Under a 26.5 kg robot arm goes a base that lets the arm be taken off its steel bed and put back in the same place. Datum is the arm's turning axis, x forward. The arm's foot is 179 mm wide and reaches from x −86 to 89.5, with 9 mm holes at (±75, ±75), where M8 × 25 screws with 1.6 mm washers pass 15 mm of metal. Two 6 mm dowels, at (80, 54) and (−54, −80), enter the foot from below. A connector box 112 wide overhangs the rear as far as x −157. The bed is tapped M10 wherever the base needs it; washers are 20 mm. When the arm hits its end stop it twists the base by about 310 N m, and the shoulder drive tips it with 127 N m. Indoors; 300 a year.

I need threads, two dowel holes and a flat face, so a single steel plate does it: S235, laser cut, then drilled, reamed and tapped in a jig, and zinc plated.

Thickness follows from the arm's screws. Of 25 mm, foot and washer take 16.6, which leaves 8.4 in the thread, just over one diameter. In 9.53 mm of plate the tips stay 1.1 mm above the bed.

The dowels are pressed into holes reamed 0.02 under size, so they stay in the plate when the arm is lifted off.

The plate is 350 × 270 mm. Its four anchor holes lie at x 162 and −132, y ±102. There the washers clear the foot by more than 35 mm, and the rear pair lies outside the overhanging box, within reach of a key. The anchors sit 167 mm or more from the axis, against 106 for the arm's own screws, so the twist loads them less.

CAD program (CadQuery, mm):

```python
"""Floor plate."""

import cadquery as cq


def corners(u, v, centre=(0, 0)):
    return [(centre[0] + a * u, centre[1] + b * v) for a, b in ((-1, -1), (1, -1), (1, 1), (-1, 1))]


TIGHT = -0.02
FOOT_SCREWS, FOOT_DOWELS = corners(75, 75), [(80, 54), (-54, -80)]  # dowels
FLOOR_PLATE, FLOOR_PLATE_T = (-160, 190, -135, 135, 4), 9.53  # in the robot's frame
FLOOR_ANCHORS = corners(147, 102, (15, 0))

u0, u1, v0, v1, r = FLOOR_PLATE

plate = (
    cq.Workplane("XY")
    .moveTo((u0 + u1) / 2, (v0 + v1) / 2)
    .rect(u1 - u0, v1 - v0)
    .extrude(-FLOOR_PLATE_T)
    .edges("|Z")
    .fillet(r)
    .pushPoints(FOOT_SCREWS)
    .hole(8)
    .pushPoints(FOOT_DOWELS)
    .hole(6 + TIGHT)
    .pushPoints(FLOOR_ANCHORS)
    .hole(11)
)

result = plate
```
